This part joins a radiator valve's pin to its rubber closing disc. The pin ends in a knurled peg 2.58 mm across and 5 mm long, below a 2.96 mm shank. When the valve is open, the part rests against a flat face with a 3.0 mm hole for the pin, and must not be forced through it by 10 bar. Measured from that face, the back of the disc lies 7.5 mm away. The disc is EPDM, 12 mm across and 4 mm thick, with a 3.7 mm hole and a 45 degree cone down to 7 mm; it closes on a 9 mm bore. Everything moves in a 16 mm chamber of water at up to 110 °C. The closing push is about 100 N. The yearly number is 100,000.

The rubber needs backing over its full width and a hold that lets it be fitted in one push. So a 12 mm flange backs it, and a barb in front of a 4 mm stud holds it. The stud is 3.6 mm long for a 4 mm disc, which pinches the rubber by 0.4 mm. The barb is 6.8 mm across, a 1.4 mm shoulder each side, and tapers to 3 mm to lead the disc on.

Behind the flange a 6 mm hub, twice as wide as the pin's hole, acts as the opening stop. A cone joins the two.

A 2.5 mm hole, a stock drill size, grips the knurled peg. It is 4.8 mm deep, so the peg bottoms on its floor and the closing push does not load the press fit. The part is turned from CW617N bar, which suits heating water.

The part in CadQuery (millimetres):

```python
"""Disc carrier."""

import cadquery as cq

EDGE = 0.3
NECK_TOP = 22
SEAT_D = 9
SEAT_Z = -6.5
SEAT_LAND = 0.5
STROKE = 2.5
INSERT_LENGTH = 16
PEG_D = 2.5
PEG_HOLE = 4.8
HUB_D, FLANGE_RIM, FLANGE_ROOT, STUD_D, BARB_D, BARB_TIP_D, BARB_LENGTH = 6, 1, 2.5, 4, 6.8, 3, 2.4
DISC_D = 12
DISC_RIM = 1.5
DISC_HEIGHT = 4
DISC_PINCH = 0.4
STOP_Z = NECK_TOP - INSERT_LENGTH
DISC_Z = SEAT_Z + DISC_RIM + (DISC_D - SEAT_D) / 2 - SEAT_LAND + STROKE


def revolved(contour):
    """Revolves a list of (diameter, z) about z."""
    points = [(d / 2, z) for d, z in contour]
    return (
        cq.Workplane("XZ")
        .polyline([(0, points[0][1]), *points, (0, points[-1][1])])
        .close()
        .revolve(360, (0, 0, 0), (0, 1, 0))
    )


BACK_Z = DISC_Z - STOP_Z
BARB_Z = BACK_Z - DISC_HEIGHT + DISC_PINCH
CARRIER_HUB = [(HUB_D - 2 * EDGE, 0), (HUB_D, -EDGE), (HUB_D, BACK_Z + FLANGE_ROOT), (DISC_D, BACK_Z + FLANGE_RIM), (DISC_D, BACK_Z)]
CARRIER_NECK = [(STUD_D, BACK_Z), (STUD_D, BARB_Z)]
CARRIER_NOSE = [(BARB_D, BARB_Z), (BARB_D, BARB_Z - EDGE), (BARB_TIP_D, BARB_Z - BARB_LENGTH)]

result = (
    revolved(CARRIER_HUB + CARRIER_NECK + CARRIER_NOSE)
    .faces(">Z")
    .workplane(origin=(0, 0, 0))
    .hole(PEG_D, PEG_HOLE)
)
```
